Fixed half of an adjustable mount for a safety laser scanner, on the front wall of a driverless test vehicle. Only one will be made. Datum: the mount's centre, sizes in mm.

- Behind: a flat 6 mm wall with 6.6 holes at ±45 across and ±26 up. M6 screws come from inside the vehicle and reach 8.4 past the wall.
- In front: a flat cradle that turns 3 degrees each way about an 8 mm pin at the centre. Four M5 screws at ±81 across and ±34 up clamp it, and reach 9 past its back face.
- The pin must stay in this piece and stand 6 out of its front.
- Cable holes in the wall begin 113 to one side and must stay free.
- Loads: a 2.8 kg scanner, about 90 ahead of the wall; a 500 N bump straight back.

Two sets of screws meet in this plate from opposite sides, and none may come out beyond it. At 10 mm thick it holds the M5 screws' 9 mm without touching the wall, and the M6 screws' 8.4 mm without touching the cradle. All eight holes are threaded right through.

The bump only presses the plate flat against the wall. The scanner's weight tips it forward with 2.8 x 9.81 x 0.09 = 2.5 N m, which over the 52 mm between the M6 rows is about 48 N of pull.

It is milled from 6061-T6 and anodised black. The outline is 192 x 90 mm with bowed ends and 8 mm corners, so it stops 17 mm short of the cable holes. The centre hole is reamed to 7.97 mm for a press fit, with a 9 mm countersink to start the pin.

CAD program (CadQuery, mm):

```python
"""Scanner plate."""

import cadquery as cq

MOUNT_H = 90
MOUNT_W = 192
MOUNT_T = 10
MOUNT_BOW, MOUNT_R = 7, 8
MOUNT_HOLES = (90, 52)  # screws through the front wall
CRADLE_SCREW = (81, 34)  # from the mount's middle
PIVOT_PRESS = 7.97
PIVOT_MOUTH = 9


def barrel_outline(width, height):
    """Straight above and below, bowed at both ends."""
    x, y = width / 2 - MOUNT_BOW, height / 2
    return (
        cq.Workplane("XY")
        .moveTo(-x, y)
        .lineTo(x, y)
        .threePointArc((width / 2, 0), (x, -y))
        .lineTo(-x, -y)
        .threePointArc((-width / 2, 0), (-x, y))
        .close()
    )


plate = (
    barrel_outline(MOUNT_W, MOUNT_H)
    .extrude(MOUNT_T)
    .edges("|Z")
    .fillet(MOUNT_R)
    .faces(">Z")
    .workplane(origin=(0, 0, MOUNT_T))
    .rarray(*MOUNT_HOLES, 2, 2)
    .hole(6)
    .rarray(2 * CRADLE_SCREW[0], 2 * CRADLE_SCREW[1], 2, 2)
    .hole(5)
    .pushPoints([(0, 0)])
    .cskHole(PIVOT_PRESS, PIVOT_MOUTH, 90)
)

result = plate
```
